- Fixed outer part of a hinged motorhome roof window: lines the cut-out and carries the lid. 20,000 a year.
- Datum: cut-out centre, roof's outer face; x along the long side, z up.
- Cut-out 702 x 502 mm, R50; roof 25 to 60 mm; bedded in sealant.
- Lid hinges: 5 mm pins at x 0, ±255, y -314, z 6.5, each through two 9.8 mm fingers at 21 mm centres.
- Seal under the lid: ring 703 x 503 mm, foot 6.1 mm wide, 7.8 mm over its barbs; lid face at z 72.
- Two latch noses pull up 185 N each on 4 mm ledges: underside z 32, tip x ±308, y 94.
- Gas springs, up to 90 N: eyes 6 mm thick, 6 mm pins, x ±332, y -121, z 46.
- Bar hooks: 2.9 mm screws at x ±168, ±186, y 229, z 50.
- Ten 4.2 mm clamp screws, 500 N: y ±244.8 at x 0, ±268; x ±344.8 at y ±147. Guide a 13.8 x 38 mm tower 5.8 mm inboard of each: two legs, 9.6 mm apart to pass the screw's boss, that rise 53 mm from the ceiling.
- Room for the inner liner's sleeve behind the well's wall: 646 x 446 mm inside, 3.8 mm thick, up to z 25.
- Sun, rain, -20 to 70 °C.

Sun and rain call for ASA, and the many fixing points for one injection moulding. Slides in the tool core the pin holes; at 20,000 a year they pay.

The collar measures 698.4 x 498.4 mm at its widest, so it passes the cut-out with about 2 mm a side. Outside it a flat deck holds a sealant channel 3.5 mm deep, and webs standing on the roof tie collar to skirt, so that clamping does not twist the seal's groove.

Each clamp tower runs in a pocket that also holds the screw's boss. Three of the pocket's walls are 4 mm at the root; the collar is the fourth. Four lands without draft leave 0.2 mm of play at any roof thickness.

Three lugs a hinge take the lid's fingers between them and locate the lid sideways. The latch ledges are 4 mm thick and about 37 mm wide at the root: 185 N x 7.5 mm / 98 mm³ = 14 MPa. Ribs stand behind them. Each gas spring gets a fork of two 3 mm cheeks, 7 mm apart.

The model, in FreeCAD:

```python
"""Outer frame. The roof's outer face is at z = 52, so heights here are 52 more than the brief's."""

import FreeCAD as App
import Part
from FreeCAD import Vector
from math import atan2, degrees, radians, tan

CORNER_X, CORNER_Y = 310, 210
NARROWER = CORNER_X - CORNER_Y
WALL, RIB, DRAFT = 2.5, 1.8, 0.6
PIN_HOLE = 6.3
PILOT = {2.2: 1.7, 2.9: 2.3, 3.5: 2.8, 4.2: 3.3}  # for ISO 7049 tapping screws
CLEAR = {2.9: 3.2, 3.5: 4, 4.2: 4.6}
FRAME_A, CEILING, ROOF, LEDGE, UPSTAND = 390, 32, 52, 88, 119
WELL_A, RISER_A, UPSTAND_A = 320, 346, 358.5
COLLAR_A, COLLAR_R, COLLAR_T = 349.2, 48, 3.1  # passes a cut-out of 702 x 502 with corners to R50
SKIRT_TOP, SKIRT_A, DECK = 94, 378.5, 58
SEALANT_RIB_A, BED = 376, 3.5  # the channel for the roof sealant, under the deck
FACET_W, FACET_FLOOR, FACET_PITCH_X, FACET_PITCH_Y = 40, DECK + 1, 85, 75
DRAIN_XS, DRAIN_W = (143, 298), 8
GROOVE_A = 351.5
GROOVE_FLOOR = 115.5
SEAL_W = 6.5
KEEPER_R, KEEPER_OUT, KEEPER_T = 20, 12, 4
CLAMP_A, CLAMP_X, CLAMP_Y, CLAMP_SEAT, CLAMP_BOSS = 344.8, 268, 147, 54, 8.6  # the screws pull close to the cut edge
UNDER_LEDGE = LEDGE - WALL
HINGE_Y = -314
HINGE_Z = 58.5
HINGE_PITCH = 255
KNUCKLE_R = 6.5
LUG_W = 10
LUG_PITCH = 21
CHEEK = 3
HINGE_HOLE = 5.2
HINGE_GRIP = 2 * LUG_PITCH + LUG_W
HANDLE_Y = 94
PLAY = 0.2
CATCH_X = 177
CATCH_SEAT = 102
CATCH_SCREW_Y = 229
CATCH_SCREWS = 18
STRUT_X = 332
STRUT_FOOT = (-121, 98)
EYE_T = 6
FORK_GAP, FORK_R = EYE_T + 1, 8
BLOCK_W = 38
TOWER_X = -5.8
TOWER_L = 13.8
TOWER_PLAY = 0.2
POCKET_T, POCKET_MOUTH, POCKET_DRAFT = 4, 24.8, 0.5  # the tower is still 20 deep in its pocket on a roof of 60
LINER_A = WELL_A + 3
LINER_TOP = 77
BOTH = (-1, 1)
HINGE_XS = [k * HINGE_PITCH for k in (-1, 0, 1)]


def pos(x, y, z=0):
    return App.Placement(Vector(x, y, z), App.Rotation())


def turn(angle):
    return App.Placement(Vector(0, 0, 0), App.Rotation(Vector(0, 0, 1), angle))


def at(places, body):
    """Copies of a body, one at each place."""
    copies = []
    for place in places:
        copy = body.copy()
        copy.Placement = place.multiply(body.Placement)
        copies.append(copy)
    return copies


def around(a, xs, ys):
    """Places on the ring a, at xs along the long sides and ys along the short ones; their x points outward."""
    return [turn(t) * pos(a - NARROWER, x) for t in (-90, 90) for x in xs] + [turn(t) * pos(a, y) for t in (0, 180) for y in ys]


def row(count, pitch):
    return [(k - (count - 1) / 2) * pitch for k in range(count)]


CLAMPS = around(CLAMP_A, row(3, CLAMP_X), row(2, 2 * CLAMP_Y))
BAYS = around(0, row(7, FACET_PITCH_X), row(6, FACET_PITCH_Y))
FACETS = [place for k, place in enumerate(BAYS) if k not in (0, 3, 6)] + [  # none behind the hinges
    pos(sx * CORNER_X, sy * CORNER_Y) * turn(degrees(atan2(sy, sx))) * pos(-CORNER_X, 0) for sx in BOTH for sy in BOTH]


def ring(section, corner=CORNER_X):
    """A section of (half length, height) points, swept round the hatch. The corners are centred at x = corner."""
    arcs = [
        Part.makeCircle(FRAME_A - corner, Vector(sx * corner, sy * (corner - NARROWER), 0), Vector(0, 0, 1), t, t + 90)
        for sx, sy, t in ((1, 1, 0), (-1, 1, 90), (-1, -1, 180), (1, -1, 270))]
    edges = []
    for k, arc in enumerate(arcs):
        edges += [Part.makeLine(arcs[k - 1].lastVertex().Point, arc.firstVertex().Point), arc]
    profile = Part.makePolygon([Vector(a, 0, z) for a, z in section + section[:1]])
    return Part.Wire(edges).makePipeShell([profile], True, False)


def post(d, z0, z1, x=0, y=0, draft=DRAFT):
    """A round boss or hole, d across at z0, drafted toward z1."""
    h = abs(z1 - z0)
    base, way = Vector(x, y, z0), Vector(0, 0, z1 - z0)
    if draft:
        return Part.makeCone(d / 2, d / 2 - h * tan(radians(draft)), h, base, way)
    return Part.makeCylinder(d / 2, h, base, way)


def block(length, width, z0, z1, x=0, y=0, draft=DRAFT):
    """A rib, pad or pocket, of these sizes at z0, drafted toward z1."""
    h = abs(z1 - z0)
    a, b = length / 2, width / 2
    shrink = h * tan(radians(draft))
    body = Part.makeWedge(-a, 0, -b, shrink - b, shrink - a, a, h, b, b - shrink, a - shrink)
    body.rotate(Vector(0, 0, 0), Vector(1, 0, 0), 90 if z1 > z0 else -90)
    body.translate(Vector(x, y, z0))
    return body


def rod(d, x0, x1, y=0, z=0):
    """A cylinder along x."""
    return Part.makeCylinder(d / 2, x1 - x0, Vector(x0, y, z), Vector(1, 0, 0))


def cheek(y, root, axis, thick=CHEEK, r=FORK_R):
    """An ear that stands from the height root and is rounded about a pin along x."""
    start, end = Vector(-thick, y - r, axis), Vector(-thick, y + r, axis)
    sides = Part.makePolygon([start, Vector(-thick, y - r - 0.8, root), Vector(-thick, y + r + 0.8, root), end])
    top = Part.Arc(end, Vector(-thick, y, axis + r), start).toShape()
    profile = Part.Face(Part.Wire(sides.Edges + [top])).extrude(Vector(2 * thick, 0, 0))
    return block(thick + 0.2, 2 * r + 2, root, axis + r + 1, y=y).common(profile)


def facet(grow):
    """The pocket that makes one facet of the frame's skirt, grown by a wall."""
    sections = []
    for back, narrow, z in ((8, 4, FACET_FLOOR - grow), (3, 3, FACET_FLOOR + 8 - grow / 2), (1.5, 0, SKIRT_TOP + 1)):
        x, y = UPSTAND_A + back - grow, (FACET_W - narrow) / 2 + grow
        sections.append(Part.makePolygon([
            Vector(x, -y, z), Vector(x + 40, -y, z), Vector(x + 40, y, z), Vector(x, y, z), Vector(x, -y, z)]))
    return Part.makeLoft(sections, True, True)


def lug():
    """A hinge lug about its pin: two cheeks under a rounded roof. The cheeks run on over the deck into the skirt."""
    reach = NARROWER - FRAME_A - HINGE_Y + 2
    body = block(LUG_W + 0.2, reach + KNUCKLE_R, -KNUCKLE_R, KNUCKLE_R, y=(reach - KNUCKLE_R) / 2)
    top = [edge for edge in body.Edges if edge.CenterOfMass.z > KNUCKLE_R - 0.1]
    body = body.makeFillet(KNUCKLE_R - 0.5, [min(top, key=lambda edge: edge.CenterOfMass.y)])
    body = body.cut(block(LUG_W - 2 * CHEEK, reach - 1, -KNUCKLE_R, KNUCKLE_R - 3.2, y=(reach - KNUCKLE_R) / 2 - 1))
    return body.multiFuse(
        at([pos(x, reach + 7) for x in row(2, LUG_W - CHEEK)], block(WALL, 16, DECK - 1 - HINGE_Z, KNUCKLE_R)))


def tower_pocket():
    """Guides a clamp block, about the boss for its screw. The collar is its outer wall; the other three reach 7.2 lower than the collar.
    Four lands in its corners have no draft, so that the play is the same on every roof"""
    length, width = TOWER_L + TOWER_PLAY, BLOCK_W + 2 * PLAY
    pocket = block(length + POCKET_T + WALL, width + 2 * POCKET_T, UNDER_LEDGE, POCKET_MOUTH, TOWER_X - (POCKET_T - WALL) / 2, draft=POCKET_DRAFT)
    pocket = pocket.cut(block(2 * length, width, UNDER_LEDGE, POCKET_MOUTH, TOWER_X + length / 2, draft=-POCKET_DRAFT))
    for x, z in zip(row(2, length + 1), (POCKET_MOUTH, CEILING)):
        pocket = pocket.multiFuse(at([pos(TOWER_X + x, y) for y in row(2, BLOCK_W - 3)], block(1, 5, UNDER_LEDGE, z, draft=0)))
    return pocket.multiFuse([
        block(length + 2, RIB + 0.3, UNDER_LEDGE, CLAMP_SEAT + 2, TOWER_X),
        post(CLAMP_BOSS, UNDER_LEDGE, CLAMP_SEAT),
        block(COLLAR_T, CLAMP_BOSS - 0.2, UNDER_LEDGE, CLAMP_SEAT, COLLAR_T / 2),  # joins the boss fully to the collar
    ])


under_groove, knee = GROOVE_FLOOR - WALL, DECK + 2
groove_in, groove_out = GROOVE_A - SEAL_W / 2, GROOVE_A + SEAL_W / 2

# The walls behind the facets, and webs that stand on the roof and tie the collar to the skirt
walls = at(FACETS, facet(WALL)) + at(BAYS, block(40, RIB + 0.7, GROOVE_FLOOR, ROOF, COLLAR_A + 15))
skirt = walls[0].multiFuse(walls[1:]).common(ring([
    (COLLAR_A - 1.5, ROOF), (COLLAR_A - 1.5, under_groove + 1), (UPSTAND_A - 1.2, under_groove + 1), (UPSTAND_A - 0.8, SKIRT_TOP),
    (SEALANT_RIB_A + 0.3, knee), (SEALANT_RIB_A + 0.3, ROOF)]))

part = ring([
    (WELL_A + 0.6, CEILING), (WELL_A, LEDGE), (RISER_A, LEDGE), (RISER_A + 0.4, UPSTAND),  # well, ledge and riser
    (groove_in - 0.1, UPSTAND), (groove_in, GROOVE_FLOOR), (groove_out, GROOVE_FLOOR), (groove_out + 0.1, UPSTAND),  # seal groove
    (UPSTAND_A - 1, UPSTAND), (UPSTAND_A, UPSTAND - 4), (UPSTAND_A + 0.5, SKIRT_TOP), (SKIRT_A, DECK + 0.5),  # upstand and skirt
    (FRAME_A - 2.2, DECK), (FRAME_A - 0.4, DECK - 2), (FRAME_A, ROOF), (FRAME_A - WALL, ROOF),  # deck and lip
    (FRAME_A - WALL - 0.4, ROOF + BED), (SEALANT_RIB_A + 1.3, ROOF + BED), (SEALANT_RIB_A + 1, ROOF), (SEALANT_RIB_A - 1, ROOF),  # sealant channel
    (SEALANT_RIB_A - 1.3, knee), (UPSTAND_A - 2.1, SKIRT_TOP - 0.5), (UPSTAND_A - WALL, under_groove),
    (COLLAR_A + 0.5, under_groove), (COLLAR_A + 0.2, UNDER_LEDGE), (WELL_A + 3, UNDER_LEDGE), (WELL_A + 2.4, CEILING)])
shrink = (UNDER_LEDGE - CEILING) * tan(radians(DRAFT))
collar = ring([
    (COLLAR_A, UNDER_LEDGE), (COLLAR_A - shrink, CEILING),
    (COLLAR_A - COLLAR_T + shrink, CEILING), (COLLAR_A - COLLAR_T, UNDER_LEDGE)], COLLAR_A - COLLAR_R)
part = part.fuse(collar).fuse(skirt).multiFuse(at(CLAMPS, tower_pocket()))

# Pilots for the clamp screws, and grooves in the collar that lead up to them
part = part.cut(at(CLAMPS, post(PILOT[4.2], CLAMP_SEAT, UNDER_LEDGE, draft=0).fuse(post(CLEAR[4.2] + 0.5, CEILING, CLAMP_SEAT))))
part = part.multiFuse(at([pos(x + dx, HINGE_Y, HINGE_Z) for x in HINGE_XS for dx in row(3, LUG_PITCH)], lug()))
part = part.cut(at(FACETS, facet(0)))
part = part.cut(at([pos(s * x, groove_out - NARROWER + 2.5) for s in BOTH for x in DRAIN_XS],
                   block(DRAIN_W, 6, UPSTAND + 1, GROOVE_FLOOR, draft=5)))

# Ribs under the keepers, stepped over the liner
for start, foot in ((WELL_A + 2, LINER_TOP + 1.5), (LINER_A + 5, ROOF)):
    part = part.multiFuse(at([pos(s * (COLLAR_A - 1.5 + start) / 2, HANDLE_Y + y) for s in BOTH for y in row(2, KEEPER_R)],
                             block(COLLAR_A - 1.5 - start, RIB + 0.3, UNDER_LEDGE, foot)))

# Keepers and spring forks on the short sides
keeper = post(2 * KEEPER_R, LEDGE, LEDGE - KEEPER_T, WELL_A - KEEPER_OUT + KEEPER_R, draft=1).common(
    block(2 * WELL_A + 2, 50, LEDGE, CEILING, draft=0))
part = part.multiFuse(at([pos(0, HANDLE_Y) * turn(t) for t in (0, 180)], keeper))
part = part.multiFuse(at([pos(s * STRUT_X + dx, 0) for s in BOTH for dx in row(2, FORK_GAP + CHEEK)],
                         cheek(STRUT_FOOT[0], LEDGE, STRUT_FOOT[1])))

# Seats for the bar catches
seats = [pos(s * CATCH_X + dx, 0) for s in BOTH for dx in row(2, CATCH_SCREWS)]
seat = post(7, LEDGE, CATCH_SEAT, y=CATCH_SCREW_Y).fuse(
    block(RIB + 0.3, RISER_A - WELL_A, LEDGE, CATCH_SEAT, y=(RISER_A + WELL_A) / 2 + 1 - NARROWER))
part = part.multiFuse(at(seats, seat))
part = part.cut(at(seats, post(PILOT[2.9], CATCH_SEAT, LEDGE + 1, y=CATCH_SCREW_Y, draft=0)))

# Cored holes for the pins of the hinges and the gas springs
part = part.cut(at([pos(x, 0) for x in HINGE_XS], rod(HINGE_HOLE, -HINGE_GRIP, HINGE_GRIP, HINGE_Y, HINGE_Z)))
part = part.cut(at([pos(s * STRUT_X, 0) for s in BOTH], rod(PIN_HOLE, -8, 8, *STRUT_FOOT)))

result = part.removeSplitter()
Part.show(result)
```
